Small nylon propellers have to be fixed to motors whose bearings can't take a press force. We want an insert that is pressed into the propeller first and then slid onto the shaft and bonded.

All depths are from the hub's front face:
- hub seat 1.9 mm in diameter and 3.0 mm deep, with a lead-in at its mouth; it ends in a shoulder with a 1.2 mm hole, which is blind and ends at 4.1 mm
- hub outside diameter 3.6 mm
- plain steel shaft, 1.0 mm, reaching 2.2 mm in

The joint carries 0.66 mN m when the propeller jams, and 0.07 N of thrust in both directions. It works under water in pools and lakes. Each boat has two, so 100,000 are needed a year.

Two joints meet here: a tight one in nylon and a loose, glued one on steel. A brass sleeve serves both; it can be turned from bar, takes a knurl and doesn't rust.

The body is 2.0 mm across and 3.0 mm long, so it fills the seat and ends flush. It is knurled after turning, to 2.15 mm over the crests, so that it grips the nylon against turning. A smooth body would reach only 0.05 mm into the nylon and hold by friction alone, which fades as wet nylon creeps; the crests reach 0.125 mm in. The knurl is straight, with 21 grooves at a pitch of 0.3 mm. A chamfer on the leading end, 0.15 mm on the turned body and run on through the crests, starts it in the hub.

The bore is 1.05 mm, which leaves 0.025 mm all round the shaft for retaining compound. It slides on by hand, so nothing pushes on the motor. A chamfer at the shaft's end guides it and holds a little compound. The bore runs right through, so air ahead of the shaft has some room in the hub's hole. That hole is blind, though: the air is squeezed from 3.8 to 1.9 mm³, and pushes the propeller back with about 0.09 N. The propeller must be held in place until the compound grips.

The bonded area is π × 1.0 × 2.2 = 6.9 mm². The jammed torque puts only 0.66/(6.9 × 0.5) = 0.19 MPa on it.

The model, in FreeCAD:

```python
"""Propeller bush."""

import FreeCAD as App
import Part
from FreeCAD import Vector

MOTOR_SHAFT = 1
BUSH_D = 2  # as turned, before the knurl
BUSH_L = 3
BUSH_LEAD_IN = 0.15
KNURL_D = 2.15  # over the crests
KNURL_PITCH = 0.3
KNURL_GROOVES = 21
BOND_PLAY = 0.05  # of a bush on its shaft, for the retaining compound
shaft = MOTOR_SHAFT

sleeve = Part.makeCylinder(KNURL_D / 2, BUSH_L)
top_edges = [e for e in sleeve.Edges if e.CenterOfMass.z > BUSH_L - 0.001]
sleeve = sleeve.makeChamfer(BUSH_LEAD_IN + (KNURL_D - BUSH_D) / 2, top_edges)

# straight knurl, with grooves of 90 degrees
r = KNURL_D / 2
h = KNURL_PITCH / 2
profile = Part.makePolygon([
    Vector(r - h, 0, 0),
    Vector(r, -h, 0),
    Vector(r + h, 0, 0),
    Vector(r, h, 0),
    Vector(r - h, 0, 0),
])
groove = Part.Face(profile).extrude(Vector(0, 0, BUSH_L))
grooves = [
    groove.rotated(Vector(0, 0, 0), Vector(0, 0, 1), i * 360 / KNURL_GROOVES)
    for i in range(KNURL_GROOVES)
]
sleeve = sleeve.cut(grooves)

bore_r = (shaft + BOND_PLAY) / 2
sleeve = sleeve.cut(Part.makeCylinder(bore_r, BUSH_L + 2, Vector(0, 0, -1)))
bore_edges = [
    e for e in sleeve.Edges
    if isinstance(e.Curve, Part.Circle)
    and abs(e.Curve.Radius - bore_r) < 0.001
    and abs(e.CenterOfMass.z) < 0.001
]
sleeve = sleeve.makeChamfer(BUSH_LEAD_IN, bore_edges)

result = sleeve
Part.show(result)
```
